A hardened worm shaft, 2.97 mm thick, needs a radial bearing at its driven end in a prosthetic finger joint. From the face of the shaft's 4 mm collar, an 8.0 mm seat in the aluminium housing ends in a shoulder at 3.1 mm, and a gear turning with the shaft begins at 3.3 mm; another part takes the thrust. The bearing goes in together with the worm, turns slowly in grease and must stand 400 N when the finger carries a heavy load at rest; 1,200 are made a year.

The worst load comes at standstill, which suits a plain bush: it spreads 400 N over 3 × 3 mm, or 44 MPa, where a ball bearing of this size would dent its races. Phosphor bronze runs well on the hardened shaft in grease.

The length is 3 mm, all that fits between collar and shoulder with 0.1 mm left at the collar, so the bush takes no thrust. The bore is 3 mm, for a play of 0.03 mm. The outside is 7.97 mm, a slip fit for retaining compound; a press fit would close so thin a running play. A 0.3 mm chamfer on the leading end guides it into the seat. Bore and outside are turned in one chucking, so that they run true to each other.

The model, in build123d:

```python
"""Worm bush. It goes in with the worm, and is pushed home in retaining compound.
Its end at the collar lies on z = 0, 0.1 mm from the collar's face; z points toward the gear"""

import math
from build123d import *

WORM_BEARING = (3, 8, 3)
RUN = 0.03
CUT = Mode.SUBTRACT
Z = Vector(0, 0, 1)


def figure(*corners):
    """A face with these corners; a third number rounds the corner."""
    points, ends, edges = [Vector(c[0], c[1]) for c in corners], [], []
    for k, (p, c) in enumerate(zip(points, corners)):
        a, b = (points[k - 1] - p).normalized(), (points[(k + 1) % len(points)] - p).normalized()
        if len(c) > 2:
            half = math.acos(a.dot(b)) / 2
            reach = c[2] / math.tan(half)
            ends.append((p + a * reach, p + (a + b).normalized() * c[2] * (1 / math.sin(half) - 1), p + b * reach))
        else:
            ends.append((p,))
    for here, after in zip(ends, ends[1:] + ends[:1]):
        if len(here) > 1:
            edges.append(Edge.make_three_point_arc(*here))
        if (after[0] - here[-1]).length > 1e-6:
            edges.append(Edge.make_line(here[-1], after[0]))
    return Face(Wire(edges))


def bore(at, along, steps, mode=CUT):
    """A stepped round feature from a point along a direction: (diameter, depth) in turn."""
    corners = [(0, steps[0][1]), *[(d / 2, z) for d, z in steps if d], (0, steps[-1][1])]
    add(Plane(Vector(at), z_dir=along) * Solid.revolve(Plane.XZ * figure(*corners), 360, Axis.Z), mode=mode)


inside, outside, width = WORM_BEARING
with BuildPart() as bush:
    bore((0, 0, 0), Z, [(outside - RUN, 0), (outside - RUN, width - 0.3), (outside - RUN - 0.6, width)], Mode.ADD)
    Hole(inside / 2)

result = bush.part
```
